This part carries the flight battery under the tail of a camera drone, a pack 120 mm wide, 172 mm long and 28 mm high that weighs 1.1 kg, lands at 3 g and must slide out backwards without tools. With x across from the centre line and y backward from the aircraft's centre, the pack's middle is at y = 157, M3 threaded posts come down to the part at x = ±68, y = 76 and 186, an XT90 panel socket of 21 x 10 mm with threads 15 mm to each side sits at (-72, 57), and a lamp with a 24 mm base is stuck underneath at (0, 83). It works outdoors, should be as light as possible, and 60 are made a year.

A flat plate leaves the rear open for the pack to slide out. Two hook-and-loop straps hold it down, so I cut a pair of slots for each, 25 x 3.5 mm, along the pack's edges at y = 116 and 212.

The plate is 1.2 mm 6061-T6, 148 mm wide, cut by laser, brushed and anodised. Four long windows and four smaller ones lighten it. An ear at the front corner takes the socket, and solid metal stays above the lamp's base.

At 3 g the pack presses with 32 N. The worst line runs lengthwise, 39 mm from the centre, where the windows leave only 23 mm of metal. The moment there is about 410 N mm, so the stress is 410 / (23 x 1.2² / 6) = 74 MPa. That ignores the help of the stiff pack strapped on top. The overhang behind the rear posts hangs on the two side strips alone, because the three ribs between the long windows run past the posts to the rear edge. With the ribs taken as hinged at their ends, the moment at the posts is about 585 N mm on 43 mm of metal, so the stress is 585 / (43 x 1.2² / 6) = 57 MPa, far below the 240 MPa at which 6061-T6 yields.

The part in CadQuery (millimetres):

```python
"""Battery tray."""

import cadquery as cq

SHEET = 1.2
M3_CLEAR = 3.4
RAIL_X = 77.5
CLAMP_BOLT = 9.5
TRAY_CLAMP_Y = (76, 186)
TRAY_W = 148
TRAY_FRONT = 68
TRAY_REAR = 248
BATTERY = (120, 172, 28)
STRAP_W, STRAP_T, STRAP_Y = 20, 1.5, (116, 212)
PLUG = (21, 10)
PLUG_AT = (-72, 57)
PLUG_BOLT = 15
LAMP_Y = 83


def clamp_bolts(stations, sides=(1, -1)):
    return [(s * (RAIL_X + k * CLAMP_BOLT), y) for y in stations for s in (1, -1) for k in sides]


PLUG_SCREWS = [(PLUG_AT[0] + s * PLUG_BOLT, PLUG_AT[1]) for s in (1, -1)]

half, ear = TRAY_W / 2, PLUG_BOLT + 6
outline = [
    (half, TRAY_FRONT),
    (half, TRAY_REAR - 40),
    (half - 8, TRAY_REAR),
    (8 - half, TRAY_REAR),
    (-half, TRAY_REAR - 40),
    (-half, TRAY_FRONT + 16),
    (PLUG_AT[0] - ear, TRAY_FRONT - 4),
    (PLUG_AT[0] - ear, PLUG_AT[1] - 9),
    (PLUG_AT[0] + ear, PLUG_AT[1] - 9),
    (PLUG_AT[0] + ear + 14, TRAY_FRONT),
]
plug_opening = (
    cq.Workplane("XY", origin=(*PLUG_AT, 0))
    .placeSketch(cq.Sketch().rect(PLUG[0] + 0.4, PLUG[1] + 0.4).vertices().fillet(2))
    .extrude(SHEET)
)

tray = (
    cq.Workplane("XY")
    .polyline(outline)
    .close()
    .extrude(SHEET)
    .edges("|Z")
    .fillet(4)
    .pushPoints(clamp_bolts(TRAY_CLAMP_Y, (-1,)) + PLUG_SCREWS)
    .circle(M3_CLEAR / 2)
    .cutBlind(SHEET)
    .cut(plug_opening)
    .pushPoints([(s * (BATTERY[0] + STRAP_T) / 2, y) for y in STRAP_Y for s in (1, -1)])
    .slot2D(STRAP_W + 5, 3.5, 90)
    .cutBlind(SHEET)
    .pushPoints([(26 * i, 168) for i in (-1.5, -0.5, 0.5, 1.5)])
    .slot2D(140, 20, 90)
    .cutBlind(SHEET)
    .pushPoints([(38, LAMP_Y + 2), (-38, LAMP_Y + 2)])
    .slot2D(40, 17)
    .cutBlind(SHEET)
    .pushPoints([(61, 154), (-61, 154)])
    .slot2D(42, 14, 90)
    .cutBlind(SHEET)
)

result = tray
```
